Background: this sheet roofs the hinged intake cage behind a mower's coolers. It has to let air in and keep branches out.

Requirements, in mm, back and up from the front top corner of the cage's side walls:
- The side walls stand 526 apart. Their edge runs from (0, 0) through (35, 52) and (230, 66) to (292, -1), then down the back at 73 degrees.
- The back sheet begins 18 down that last slope.
- The cooler's frame is 8 ahead of the corner, with its top 29 below it; the cage must swing clear.
- Wire mesh lies underneath. Its M5 screws are 14 and 181 back from the (35, 52) corner along the slope, at the middle and 170 to each side.
- At least half of the two large faces is open.
- Rain, dust and knocks from branches.

One sheet of 2 mm S235 can follow the whole outline with four bends, so there are no seams across the roof. It is laser-cut flat, windows included, and bent with a 2 mm inner radius. At 526 mm wide it fits between the side walls and is welded to them.

The front edge turns down 27 mm. That lip stiffens the free edge and ends 2 mm above the top of the cooler's frame. At the rear the sheet runs 18 mm round the corner, which puts the seam with the back sheet on a flat face and not on a bend.

Two windows, 147 x 456 mm and 48 x 456 mm, open 59 % of the large faces. The strips left in front of and behind the larger window hold the six 5.5 mm mesh holes.

The part in build123d (millimetres):

```python
"""Cage top, drawn in its place on the mower: x forward, z up, y = 0 midway between the side walls. Their front top corner lies at x = -213, z = 1019."""

import math
from build123d import *

def polar(radius, degrees, centre=(0, 0)):
    return centre[0] + radius * math.cos(math.radians(degrees)), centre[1] + radius * math.sin(math.radians(degrees))


def heading(a, b):
    return math.degrees(math.atan2(b[1] - a[1], b[0] - a[0]))


def along(a, b, run, aside=0):
    """The point that lies run from a toward b, and aside to the left of that line."""
    return polar(aside, heading(a, b) + 90, polar(run, heading(a, b), a))


CLEAR = {4: 4.5, 5: 5.5, 6: 6.6, 8: 9, 10: 11, 12: 13.5, 14: 15.5, 16: 17.5}  # ISO 273 clearance holes
COOLER_TOP = 990
SKIN_T = 2
CAGE_Y, CAGE_X, CAGE_Z = 265, -213, 440
CAGE = [(CAGE_X, 1019), (-248, 1071), (-443, 1085), (-505, 1018), (-332, CAGE_Z), (CAGE_X, CAGE_Z)]
TOP_WINDOW, TOP_SCREWS = (24, 171, 228), [(run, y) for run in (14, 181) for y in (-170, 0, 170)]


def xz(point, y=0):
    return point[0], y, point[1]


def rounded_path(points, close):
    """Lines through points; a point's third number is the radius of its corner."""
    corners = []
    for k, p in enumerate(points):
        here = Vector(p[0], p[1])
        if len(p) > 2 and p[2]:
            u, v = ((Vector(*q[:2]) - here).normalized() for q in (points[k - 1], points[(k + 1) % len(points)]))
            half = math.radians(u.get_angle(v)) / 2
            corners.append((here + u * (p[2] / math.tan(half)), here + (u + v).normalized() * (p[2] / math.sin(half) - p[2]), here + v * (p[2] / math.tan(half))))
        else:
            corners.append((here,))
    edges = [Edge.make_three_point_arc(*c) for c in corners if len(c) == 3]
    edges += [Edge.make_line(a[-1], b[0]) for a, b in zip(corners, corners[1:] + corners[:close]) if (a[-1] - b[0]).length > 1e-6]
    return Wire(edges)


def upward(wire):
    face = Face(wire)
    return face if face.normal_at().Z > 0 else -face


class Outline(BaseSketchObject):
    """A closed outline with rounded corners."""

    def __init__(self, points, mode=Mode.ADD):
        super().__init__(upward(rounded_path(points, True)), mode=mode)


class Folded(BaseSketchObject):
    """The section of a bent sheet: points run along one face, the metal lies to their left, radius is the inner one."""

    def __init__(self, points, thickness, radius, mode=Mode.ADD):
        ways = [heading(a, b) for a, b in zip(points, points[1:])]
        near, far = [], []
        for p, before, after in zip(points, ways[:1] + ways, ways + ways[-1:]):
            turn = (after - before + 180) % 360 - 180
            radii = (0, 0) if abs(turn) < 1e-6 else (radius + thickness, radius) if turn > 0 else (radius, radius + thickness)
            near.append((*p, radii[0]))
            far.append((*polar(thickness / math.cos(math.radians(turn / 2)), before + turn / 2 + 90, p), radii[1]))
        super().__init__(upward(rounded_path(near + far[::-1], True)), mode=mode)


class Drill(BasePartObject):
    """Holes under screw seats; a seat's z points out of the sheet, toward the screw's head."""

    def __init__(self, diameter, seats, depth, skip=0):
        super().__init__(Compound([at * Pos(0, 0, -skip - depth) * Solid.make_cylinder(diameter / 2, depth) for at in seats]), mode=Mode.SUBTRACT)


def seats_on(plane, points, lift=0):
    """Screw seats at these points of a plane, lift above it."""
    return [Location(plane) * Pos(*p, lift) for p in points]


def strip_plane(a, b):
    """The plane of a sheet that runs from a to b in the side view: x from a toward b, z to the right of that line, where a Folded sheet has its air."""
    return Plane(xz(a), x_dir=xz(polar(1, heading(a, b))), z_dir=xz(polar(1, heading(a, b) - 90)))


TOP_SEATS = seats_on(strip_plane(*CAGE[1:3]), TOP_SCREWS)

with BuildPart() as top:
    with BuildSketch(Plane.XZ):
        Folded([(CAGE_X, COOLER_TOP + 2), *CAGE[:4], along(CAGE[3], CAGE[4], 18)], SKIN_T, SKIN_T)
    extrude(amount=CAGE_Y - SKIN_T, both=True)
    for plane, (first, last, half) in ((strip_plane(*CAGE[1:3]), TOP_WINDOW), (strip_plane(*CAGE[2:4]), (22, 70, TOP_WINDOW[2]))):
        with BuildSketch(plane):
            Outline([(first, -half, 8), (last, -half, 8), (last, half, 8), (first, half, 8)])
        extrude(amount=-SKIN_T, mode=Mode.SUBTRACT)
    Drill(CLEAR[5], TOP_SEATS, SKIN_T)

result = top.part
```
